- End fitting that joins a push bar to the rocker in a pallet truck's lift. Datum: the pin's axis, x toward the bar.
- It turns on a 16 mm pin, in two bought bushes, 18 mm outside and 20 mm long each, between rocker plates 41 mm apart.
- The bar has an M16 thread that enters 20 mm, locked by a jam nut. Turning the fitting sets the bar's length, to level a fork tip, in steps of at most 1 mm.
- Push: 27.5 kN.
- The rocker's 32 mm hub swings past on a 34 mm radius about the pin. It starts at x = 17, 29.4 mm above the axis, and moves away from the bar over the pin.
- Dry, no greasing.
- 600 a year.

The rocker's hub shapes this piece. A straight 26 mm high eye would pass it with only 0.4 mm to spare, so I cut a round neck of 21 mm radius, which opens the gap to about 3.7 mm. The neck is on both edges. The eye then fits either way up, and half a turn moves it by 1 mm, half of what a full turn would.

It is milled from S355 flat bar in two set-ups. Width is 40 mm, two bushes end to end, with 0.5 mm of play at each rocker plate. The 18 mm bore leaves 4 mm of wall at the rounded end, which a pushing bar hardly loads.

At its thinnest the neck is 17.7 mm high: 27,500 / (17.7 × 40) = 39 MPa. The body reaches 66 mm from the pin, and its thread is 26 mm deep, 6 mm more than the bar needs, for adjustment.

The part in FreeCAD (millimetres):

```python
"""Bar eye."""

import math
import FreeCAD as App
import Part
from FreeCAD import Vector

LEAD = 0.5  # lead-in chamfer
PITCH = {3: 0.5, 4: 0.7, 5: 0.8, 6: 1, 8: 1.25, 10: 1.5, 12: 1.75, 16: 2}
SMALL_BUSH = 18
BUSH_L = 20
EYE_W = 2 * BUSH_L
EYE_H = 26
EYE_L = 66
BAR_THREAD = 16
BAR_IN = 20
EYE_NECK, EYE_NECK_R = (6, 31), 21  # from and to; the rocker's hub passes here
X, Y = Vector(1, 0, 0), Vector(0, 1, 0)

POINT = math.tan(math.radians(31))  # a 118 degree drill point's height over its radius


def reamed(d, depth, point, inward):
    """A through fit with a lead-in at both mouths."""
    r = d / 2
    return [
        Part.makeCylinder(r, depth, point, inward),
        Part.makeCone(r + LEAD, r, LEAD, point, inward),
        Part.makeCone(r, r + LEAD, LEAD, point + inward * (depth - LEAD), inward),
    ]


def tapped(d, depth, point, inward):
    """A blind thread, drilled three pitches deeper."""
    core, floor = (d - PITCH[d]) / 2, depth + 3 * PITCH[d]
    return [
        Part.makeCylinder(d / 2, depth, point, inward),
        Part.makeCylinder(core, floor, point, inward),
        Part.makeCone(core, 0, core * POINT, point + inward * floor, inward),
    ]


def on_side(x, z):
    return Vector(x, -EYE_W / 2, z)


start, end = EYE_NECK
middle = (start + end) / 2
top = EYE_H / 2
neck = top + math.sqrt(EYE_NECK_R**2 - (end - start) ** 2 / 4) - EYE_NECK_R

profile = Part.Wire([
    Part.Arc(on_side(0, -top), on_side(-top, 0), on_side(0, top)).toShape(),
    Part.LineSegment(on_side(0, top), on_side(start, top)).toShape(),
    Part.Arc(on_side(start, top), on_side(middle, neck), on_side(end, top)).toShape(),
    Part.LineSegment(on_side(end, top), on_side(EYE_L, top)).toShape(),
    Part.LineSegment(on_side(EYE_L, top), on_side(EYE_L, -top)).toShape(),
    Part.LineSegment(on_side(EYE_L, -top), on_side(end, -top)).toShape(),
    Part.Arc(on_side(end, -top), on_side(middle, -neck), on_side(start, -top)).toShape(),
    Part.LineSegment(on_side(start, -top), on_side(0, -top)).toShape(),
])
eye = Part.Face(profile).extrude(Y * EYE_W)

for tool in reamed(SMALL_BUSH, EYE_W, on_side(0, 0), Y):
    eye = eye.cut(tool)
for tool in tapped(BAR_THREAD, BAR_IN + 6, Vector(EYE_L, 0, 0), X * -1):
    eye = eye.cut(tool)

result = eye.removeSplitter()
Part.show(result)
```
